Four bare battery terminals on a drone's power board carry 44.4 V and very high fault currents. A dropped tool or a loose lug must not bridge them. Datum: middle of the front edge of the aluminium deck beside them, on its top face.

- The board's top lies 16.9 mm lower and reaches 18 mm ahead of the edge.
- Terminals: x = ±28 and ±54 mm, 10 mm ahead. Their 6 mm leads leave forward, about 9 mm above the board.
- Data sockets at x = 0 and ±12 mm, 11 mm ahead, must stay open from above.
- The deck has two M3 threads, at x = ±59.8 mm, 6 mm behind the edge.
- Other cables are laid across the top.
- It comes off whenever a battery lead is changed. 300 a year, with no money for a mould.

With no mould allowed, the guard is printed in ASA, an insulator that is tougher in warmth than PLA. Its shape follows from that: a flat roof 1.6 mm thick with walls on one side only. Laid on its roof, it prints without supports.

Six walls stand beside the terminals, at x = ±18.5, ±41 and ±65 mm, so each terminal has a bay of its own and a lug that turns can't touch its neighbour. They reach 15 mm down and end 1.9 mm above the board, clear of its surface and well below the lugs. The front is open for the leads.

The roof runs 22 mm forward, 4 mm past the board's edge, and gives the other cables a smooth surface to lie on. In the middle it is cut back to a strip 5 mm wide, which joins the two halves and leaves the data sockets open. Two ears of 12 x 12 mm lie on the deck under one M3 screw each.

The part in build123d (millimetres):

```python
"""Terminal guard. Roofs the packs' four terminals and walls each in; their leads leave at the front, and all others pass over it. Its ears lie on the deck, at z = 0; the deck's front edge is at y = -68, and forward is -y."""

from build123d import *

SHELF_FRONT = -68
HOOD_T, HOOD_FRONT, HOOD_DROP, HOOD_WALLS_X, HOOD_BRIDGE, HOOD_EAR = 1.6, -90, 15, (18.5, 41, 65), 5, 12  # the guard over the packs' terminals
HOOD_SCREWS = [(side * (HOOD_WALLS_X[-1] + (HOOD_T - HOOD_EAR) / 2), SHELF_FRONT + HOOD_EAR / 2) for side in (1, -1)]
CLEAR = {3: 3.4, 4: 4.5, 5: 5.5}

length, half = SHELF_FRONT - HOOD_FRONT, HOOD_WALLS_X[-1] + HOOD_T / 2
with BuildPart() as guard:
    with BuildSketch() as roof:
        with Locations((0, HOOD_FRONT)):
            Rectangle(2 * half, length, align=(Align.CENTER, Align.MIN))
            Rectangle(2 * HOOD_WALLS_X[0] - HOOD_T, length - HOOD_BRIDGE, align=(Align.CENTER, Align.MIN), mode=Mode.SUBTRACT)  # over the data sockets
        with Locations(*HOOD_SCREWS):
            Rectangle(HOOD_EAR, HOOD_EAR)
        fillet([v for v in roof.vertices() if v.Y > HOOD_FRONT + 1], 2)
        with Locations(*HOOD_SCREWS):
            Circle(CLEAR[3] / 2, mode=Mode.SUBTRACT)
    extrude(amount=HOOD_T)
    with Locations(*[(side * x, HOOD_FRONT) for x in HOOD_WALLS_X for side in (1, -1)]):
        Box(HOOD_T, length - 0.5, HOOD_DROP, align=(Align.CENTER, Align.MIN, Align.MAX))

result = guard.part
```
